This cover protects the board and wiring in the left pivot of a drone's camera mount, and anchors the camera's cable. It slides on from outside over a faceted block, about 48 × 33 mm, whose posts stand 28.9 mm out. From a point on the block's inner face, at half its height and 22.7 mm ahead of its rear edge, x forward, z up: a bar 12 mm high enters from the rear, level with the middle, and lies between 5 and 20 mm out. Screws of 2.2 mm bite into the block through the outer face at x 0, z 10.5 and -1.7, through the top at x -2, 12 mm out, and through the front at z ±3.5, 25 mm out. The 5 mm cable leaves downward at x 17 and lies on a jaw of the block, 5 mm wide, which reaches into the cover's wall and ends 4 mm out; tugs on it must not reach its solder joints. Weight counts, since it hangs far from the roll axis. 250 are needed each year.

It is a light cup with one working detail, the cable's clamp. Sintered PA12 gives both in one piece with no tool, and 250 a year wouldn't repay a mould.

The wall is 1.1 mm and follows the block's facets with 0.2 mm of play, so the cup slides on straight. It is 30 mm deep, and its outer wall lands on the posts at 28.9 mm. At the rear a notch, 12.6 mm high and 20.3 mm deep, passes the bar. Five holes of 2.4 mm clear the screws, and the outer edge has a 0.5 mm chamfer.

Where the cable leaves, the wall is thickened inward to a pad 9 mm wide. A round-ended notch in it, 5.4 mm wide, ends 8.6 mm out. The block's jaw is at 4 mm, so the 5 mm cable has 4.6 mm and is squeezed by 0.4 mm as the screws pull the cover home. Two sintered parts set that gap, though, each true to about 0.3 mm, so it can grow to 5.2 mm, and a plain notch would then leave the cable loose. So a rounded ridge, 1 mm wide and 0.6 mm high, crosses the cable at the notch's end, over the jaw. Under it the gap is 4 mm, or 3.4 to 4.6 mm with both parts' errors, which squeezes the cable by at least 0.4 mm and at most 1.6 mm. That most is a third of the cable, but only along the ridge's 1 mm, where the jacket can give way to both sides. No separate gland is needed.

CAD program (build123d, mm):

```python
"""Left pivot cover; x forward, y down, z outward from the block's inner face."""

from build123d import *

LEFT = 1
BOND = 0.4
YOKE_LINE = [(105, -88.5), (70, -88.5), (31.5, -53), (31.5, 53), (70, 88.5), (105, 88.5)]
YOKE_W = 15
YOKE_H = 12
PIVOT_Y, PIVOT_W, COVER_WALL = 76, 30, 1.1
PIVOT_SIDE = [(-24, 5), (-21, 15), (-6, 18), (13, 18), (24, 15.5), (27, 6)]  # upper half
PIVOT_SCREWS, PIVOT_TOP_SCREW = (10.5, -1.7), (-2, 12)  # heights of the two on the outer face; x and depth of the one on top
PIVOT_FRONT_SCREWS = (3.5, 25)
PIVOT_SERVO_Z = 4
LOOP_D, LOOP_GRIP, OUTLET = 5, 0.4, (17, 6.3, 13.5)  # the camera's cable, and how much its clamp squeezes it; x, depth and inner end of that clamp
LOOP_RIDGE = (1.7, 1, 0.6)  # across the cable, to grip it in spite of both parts' errors: place from the clamp's inner end, width and height
TAPPING_FREE = 2.4
UP = (Align.CENTER, Align.CENTER, Align.MIN)
CUT = Mode.SUBTRACT


def outline(points, radius=0, plane=Plane.XY):
    """A closed outline through the points, with its corners rounded."""
    area = sum(a[0] * b[1] - b[0] * a[1] for a, b in zip(points, points[1:] + points[:1]))
    with BuildSketch(plane) as sketch:
        Polygon(*(points if area > 0 else points[::-1]), align=None)
        if radius:
            fillet(sketch.vertices(), radius)
    return sketch.sketch


def both_halves(points):
    """An outline that is symmetric about its first axis."""
    return points + [(u, -v) for u, v in reversed(points)]


def pivot_outline(inset):
    with BuildSketch() as sketch:
        add(outline(both_halves(PIVOT_SIDE), 1.5))
        if inset:
            offset(amount=-inset)
    return sketch.sketch


def pivot_top_seat(side):
    """On a cover's outside, z outward. In the pivots' own frames y points up on the right and down on the left."""
    return Plane((PIVOT_TOP_SCREW[0], -side * PIVOT_SIDE[2][1], PIVOT_TOP_SCREW[1]), x_dir=(1, 0, 0), z_dir=(0, -side, 0))


def pivot_seats(side):
    """Of a cover's screws: two on its outer face, one on top and, on the left, two in front."""
    front = [Plane((PIVOT_SIDE[-1][0], way * PIVOT_FRONT_SCREWS[0], PIVOT_FRONT_SCREWS[1]), z_dir=(1, 0, 0)) for way in (1, -1)]
    return [*[Plane((0, -side * up, PIVOT_W)) for up in PIVOT_SCREWS], pivot_top_seat(side), *front * (side == LEFT)]


side = LEFT

with BuildPart() as cover:
    extrude(pivot_outline(0), amount=PIVOT_W)
    chamfer(cover.faces().sort_by(Axis.Z)[-1].edges(), 0.5)
    extrude(pivot_outline(COVER_WALL), amount=PIVOT_W - COVER_WALL, mode=CUT)
    with Locations((PIVOT_SIDE[0][0], 0)):
        Box(8, YOKE_H + 0.6, YOKE_LINE[-1][1] - PIVOT_Y + YOKE_W / 2 + 0.3, align=UP, mode=CUT)
    with Locations(*pivot_seats(side)):
        Hole(TAPPING_FREE / 2, 2 * COVER_WALL)
    if side == LEFT:
        x, depth, inner = OUTLET
        with BuildSketch(Plane.XY.offset(PIVOT_SERVO_Z)):
            with Locations((x, inner)):
                Rectangle(LOOP_D + 4, LOOP_D, align=(Align.CENTER, Align.MIN))
            add(pivot_outline(0), mode=Mode.INTERSECT)
        extrude(amount=LOOP_D + 2)
        with BuildSketch(Plane.XZ.offset(-inner)), Locations((x, 0)):
            SlotOverall(2 * depth + LOOP_D - LOOP_GRIP, LOOP_D + BOND, 90)
        extrude(amount=-LOOP_D, mode=CUT)
        along, wide, high = LOOP_RIDGE
        with Locations((x, inner + along, depth + (LOOP_D - LOOP_GRIP) / 2 - high + wide / 2)):
            Cylinder(wide / 2, LOOP_D + BOND, rotation=(0, 90, 0))  # its ends are sunk in the pad

result = cover.part
```
